The cushion of a piano bench needs a firm base that drops into a rebate in the wooden seat frame: the rebate measures 530 x 310 mm, and its ledge leaves an opening of 503 x 283 mm. A 1 mm cover is wrapped round the edge and stapled underneath with 8 mm staples, with foam on top, and screws 4 mm thick come up 9 mm into the underside at 170 and 190 mm each way from the middle, 10 mm inside the opening's long edges. It carries a sitter of 1,780 N through dry winters and damp summers; 20,000 are needed a year.

A solid board this wide would swell by millimetres in a damp summer and jam in the rebate. Plywood hardly moves, so I rout the board from 12 mm plywood.

It measures 527 x 307 mm. With the 1 mm cover on each edge that leaves 0.5 mm all round, and the board rests on 12 mm of ledge. Corners of 5 mm radius let the cover go round without a sharp fold.

Across the 283 mm opening, 1,780 N spread over the span bends it by 1,780 x 283 / 8 = 63 N m. If only 300 mm of its length shares this, the stress is about 9 MPa, which is low for plywood.

The thickness also holds the staples and screws without breaking through. The eight pilots are 2.8 mm wide and 9.5 mm deep, which leaves 2.5 mm under the foam.

The part in CadQuery (millimetres):

```python
"""Seat board."""

import cadquery as cq

SIDES = (1, -1)
SEAT_L = 555
SEAT_W = 335
RAIL_T = 26
REBATE_W = 13.5
INNER_X, INNER_Y = SEAT_L / 2 - RAIL_T, SEAT_W / 2 - RAIL_T  # half the length and width of the frame's opening
COVER_T = 1
CLOTH_T = 0.5
BOARD_T = 12
CUSHION_PLAY = 0.5
CUSHION_L, CUSHION_W = (2 * (half + REBATE_W - CUSHION_PLAY) for half in (INNER_X, INNER_Y))
CUSHION_R = 6
ANGLE_T = 1.5
ANGLE_X = 180
ANGLE_HOLE = 10
ANGLE_PITCH = 20
SHORT_SCREW_L = 12
PILOT_D = 2.8
ANGLE_XS = [s * ANGLE_X + k * ANGLE_PITCH / 2 for s in SIDES for k in SIDES]
BOARD_PILOTS = [(x, s * (INNER_Y - ANGLE_HOLE)) for x in ANGLE_XS for s in SIDES]
BOARD_PILOT_L = SHORT_SCREW_L - ANGLE_T - CLOTH_T - COVER_T + 0.5

pilots = cq.Workplane("XY").pushPoints(BOARD_PILOTS).circle(PILOT_D / 2).extrude(BOARD_PILOT_L)

board = (
    cq.Workplane("XY")
    .rect(CUSHION_L - 2 * COVER_T, CUSHION_W - 2 * COVER_T)
    .extrude(BOARD_T)
    .edges("|Z")
    .fillet(CUSHION_R - COVER_T)
    .cut(pilots)
)

result = board
```
